In each powered joint of a prosthetic hand, a fixed gear segment shows at the front of the knuckle. Its front is cut off flat and leaves a step that catches cloth and grit. Please fill it.

All sizes are from the joint's axis. The segment's flat face lies 3.5 mm in front, is 3.8 mm wide, and runs from 4.2 mm below to 3.9 mm above. The drive's housing swings past on both sides, with a slot 4.1 mm wide. In most joints a hood with an inner radius of 5.8 mm also sweeps over the front. Nothing may rub on either.

The piece stays still with the segment and carries only a fingertip's touch. It meets water and grease. There are six to a hand, so 1,800 a year.

The hood sweeps a circle, so the front of this piece is part of a circle about the same axis. With a radius of 5.5 mm it stays 0.3 mm inside the hood at every angle.

Its back is flat and bonds to the segment's face. The piece is therefore 2 mm thick in the middle and about 0.7 mm at its ends, and needs no screw or clip. It is 3.5 mm wide, which leaves 0.3 mm on each side in the housing's slot. It reaches 3.6 mm above and below the axis, so both ends stay on the flat.

It bears no load, only water and grease, and PA12 stands both. Printed in powder, many fit between other parts in one build, and a print's tolerance is good enough where every gap is 0.3 mm.

The part in CadQuery (millimetres):

```python
"""Segment cover. The smooth front of the knuckle, over which the gear guard passes."""

import cadquery as cq

MODULE = 0.5
TEETH = 20
SEGMENT_D = MODULE * (TEETH + 2)
SEGMENT_FRONT = 3.5
SLOT_HALF = 2.05

front = (
    cq.Workplane("YZ")
    .moveTo((SEGMENT_FRONT + SEGMENT_D) / 2, 0)
    .rect(SEGMENT_D - SEGMENT_FRONT, 2 * 3.6)
    .extrude(SLOT_HALF, both=True)
)

result = (
    cq.Workplane("YZ")
    .circle(SEGMENT_D / 2)
    .extrude(SLOT_HALF - 0.3, both=True)
    .intersect(front, clean=True)
)
```
